The travelling beam of a laser cutter is a hollow aluminium section 210 mm deep and 140 mm high with a 16 mm thick top wall, and each end needs a closure that also holds the last collar of a pleated way cover, stuck on with hook-and-loop tape. From the beam's rear lower edge, the 18 mm wide collar runs along the top from 2 to 230 mm forward with its upper edge at 198 mm, and down the front to 15 mm; leads enter the beam's rear cell through a grommet for a 50 mm hole, centred 63 mm forward and 65 mm up. It sees only the light pull of the cover and cutting dust, and 600 are needed a year.

Nothing here carries real load, so a flat laser-cut blank of 1.5 mm DC01 is enough, with no folds. It measures 228 x 198 mm. That is larger than the beam's end, because the collar stands 58 mm above the deck and 20 mm ahead of the front face and needs a surface to stick to all along.

Three M5 screws hold it, 18, 105 and 192 mm forward and 132 mm up. At that height they enter the middle of the 16 mm top wall, the thickest metal in the section.

The 50 mm hole lies wholly over the rear cell, and its grommet keeps the sheet's edge off the leads. Since the blank is flat and drilled through, one part closes both ends.

The part in CadQuery (millimetres):

```python
"""Beam end. y runs forward and z up; the beam's rear lower edge lies at y = 457, z = 730."""

import cadquery as cq

T = 1.5
BEAM_Z0 = 730
BEAM_Z1 = 870
BEAM_DECK = 16
HOOD_Y0 = 459
HOOD_Y1 = 687
HOOD_Z1 = 928
BEAM_WAY = (520, 795)
BEAM_WAY_D = 50

CLEAR = {3: 3.4, 4: 4.5, 4.2: 5, 5: 5.5, 6: 6.6, 8: 9, 10: 11}

BEAM_END_SCREWS = [(y, BEAM_Z1 - BEAM_DECK / 2) for y in (475, 562, 649)]

result = (
    cq.Workplane("YZ")
    .moveTo((HOOD_Y0 + HOOD_Y1) / 2, (BEAM_Z0 + HOOD_Z1) / 2)
    .rect(HOOD_Y1 - HOOD_Y0, HOOD_Z1 - BEAM_Z0)
    .pushPoints(BEAM_END_SCREWS)
    .circle(CLEAR[5] / 2)
    .pushPoints([BEAM_WAY])
    .circle(BEAM_WAY_D / 2)
    .extrude(T)
)
```
